- Carries a small robot's camera head and turns with it, ±90 degrees, above a flat deck.
- Datum: centre of the turning servo's horn face, which looks up; y to the rear.
- That horn: four M2 threads on a 14 mm circle, and a centre screw with a 5.6 mm head.
- The nodding servo's axis runs sideways through y = -26, z = 35.5. Its two horn faces lie at x = ±18, each with four M2 threads on a 14 mm circle. A 5 mm sleeve stands on the middle of each.
- Deck: 2.5 mm below the datum.
- Worst load: the robot lies on its head, 26.5 N at the nodding axis from any side.
- Indoors; knocks are routine.
- One a robot, 1,000 a year, with no tooling money.

A U in one piece keeps both nodding horns in line, so the fork is laser cut and folded from 1.5 mm 5052-H32. A gooseneck punch reaches in to close the second arm.

The nodding axis stands 26 mm ahead of the turning axis. The arms therefore rise from the base and then lean forward, ending in ears of 9.5 mm radius round the horn screws.

Sideways load governs. Each arm takes 13.3 N at 35.5 mm above the base. The fold is 17 mm wide, but the base is cut away beside its front 6.5 mm, so I count 10.5 mm: 10.5 x 1.5² / 6 = 3.9 mm³ and 120 MPa, against a yield of 193.

The 6.5 mm centre holes pass the 5.6 mm screw head below and the 5 mm sleeves at the sides. The arms lie directly on the horn faces, 36 mm apart inside. Each arm also has a narrow slot.

The part in build123d (millimetres):

```python
"""Neck fork. Built on the deck, about the pan axis."""

import math
from build123d import *

T = 1.5
THICK = 2.0
M2_CLEAR = 2.2
HORN_CIRCLE = 7
HORN_EYE = 8
HORN_HOLES = [(HORN_CIRCLE, 0), (0, HORN_CIRCLE), (-HORN_CIRCLE, 0), (0, -HORN_CIRCLE)]
MINI_HORN = 18
NECK_BASE = 2.5
TILT_Y = -26
TILT_Z = 38
NECK_EAR = 9.5
THROUGH = dict(amount=300, both=True, mode=Mode.SUBTRACT)
PIERCE = dict(amount=THICK, both=True, mode=Mode.SUBTRACT)
TRIM = dict(amount=300, both=True, mode=Mode.INTERSECT)


def side(x=0):
    return Plane.YZ.offset(x)


def front(y=0):
    return Plane.XZ.offset(-y)


def top(z=0):
    return Plane.XY.offset(z)


def ear(x, y, r):
    return x, y, r, "ear"


def outline(plane, *corners):
    """A closed outline: (x, y) is a sharp corner, (x, y, r) a rounded one, and ear(x, y, r) runs round that circle."""
    points, count = [Vector(c[:2]) for c in corners], len(corners)
    turn = math.copysign(1, sum(points[k - 1].cross(points[k]).Z for k in range(count)))

    def toward(k, step):
        """Where the straight line that leaves corner k ends."""
        other = (k + step) % count
        if len(corners[other]) < 4:
            return points[other]
        ray, r = points[k] - points[other], corners[other][2]
        return points[other] + ray.normalized().rotate(Axis.Z, step * turn * math.degrees(math.acos(r / ray.length))) * r

    stations = []
    for k, (p, c) in enumerate(zip(points, corners)):
        if len(c) == 2:
            stations.append([p])
        elif len(c) == 3:
            a, b = (toward(k, -1) - p).normalized(), (toward(k, 1) - p).normalized()
            half = math.radians(a.get_angle(b)) / 2
            stations.append([p + a * c[2] / math.tan(half), p + (a + b).normalized() * c[2] * (1 / math.sin(half) - 1), p + b * c[2] / math.tan(half)])
        else:
            a, b = toward(k - 1, 1), toward((k + 1) % count, -1)
            stations.append([a, p + (b - a).normalized().rotate(Axis.Z, -90 * turn) * c[2], b])
    with BuildSketch() as sketch:
        with BuildLine():
            for before, here in zip(stations[-1:] + stations, stations):
                if (here[0] - before[-1]).length > 1e-6:
                    Line(before[-1], here[0])
                if len(here) == 3:
                    ThreePointArc(*here)
        make_face()
    face = sketch.face()
    return plane * (face if face.normal_at().Z > 0 else -face)


def mirrored(*corners):
    """The corners of the right half, followed by those of the left."""
    return [*corners, *((-c[0], *c[1:]) for c in reversed(corners))]


def strip(plane, points, t=T):
    """The section of a folded strip. The points lie on its outer face, the metal inside the first bend."""
    p = [Vector(q) for q in points]
    ways = [(b - a).normalized() for a, b in zip(p, p[1:])]
    turns = [math.copysign(1, a.cross(b).Z) for a, b in zip(ways, ways[1:])]
    inward = [w.rotate(Axis.Z, 90 * turns[0]) for w in ways]
    shifts = [inward[0], *((a + b) / (1 + a.dot(b)) for a, b in zip(inward, inward[1:])), inward[-1]]
    radii = [(2 * t, t) if turn == turns[0] else (t, 2 * t) for turn in turns]
    faces = [[(q.X, q.Y, *([radii[k - 1][n]] if 0 < k < len(p) - 1 else [])) for k, q in enumerate(a + s * t * n for a, s in zip(p, shifts))] for n in (0, 1)]
    return outline(plane, *faces[0], *reversed(faces[1]))


def channel(plane, half, web, tips, t=T):
    """The section of a U: its web's outer face lies at web, and its legs reach to tips."""
    return strip(plane, [(-half, tips), (-half, web), (half, web), (half, tips)], t)


def slots(plane, width, *ends):
    """Slots between pairs of centres."""
    with BuildSketch() as sketch:
        for a, b in ends:
            SlotCenterPoint((Vector(a) + Vector(b)) / 2, b, width)
    return plane * sketch.sketch


def horn_holes(plane, x=0, y=0, eye=HORN_EYE, d=M2_CLEAR):
    """The servo horn's face: four M2 on a circle of 14, and room for the centre screw."""
    with BuildSketch() as sketch:
        with Locations((x, y)):
            Circle(eye / 2)
            with Locations(*HORN_HOLES):
                Circle(d / 2)
    return plane * sketch.sketch


half = MINI_HORN + T
with BuildPart() as fork:
    extrude(channel(front(), half, NECK_BASE, 60), amount=60, both=True)
    extrude(outline(side(), (-17, 0), (0, 0), (0, 24, 6), ear(TILT_Y, TILT_Z, NECK_EAR), (-17, 21, 3)), **TRIM)
    extrude(outline(top(NECK_BASE), *mirrored((half - 2 * T, -2), (half - 2 * T, 10.5, 3))), amount=T)
    extrude(outline(top(NECK_BASE), *mirrored((14, -18), (13, -10.5, 1))), **PIERCE)
    extrude(horn_holes(top(NECK_BASE), eye=6.5), **PIERCE)
    extrude(slots(top(NECK_BASE), M2_CLEAR, *(((s * HORN_CIRCLE, 0), (s * 12, 0)) for s in (1, -1))), **PIERCE)
    extrude(horn_holes(side(), TILT_Y, TILT_Z, eye=6.5), **THROUGH)
    extrude(slots(side(), 2, ((-11, 24.5), (-19, 29))), **THROUGH)

result = fork.part
```
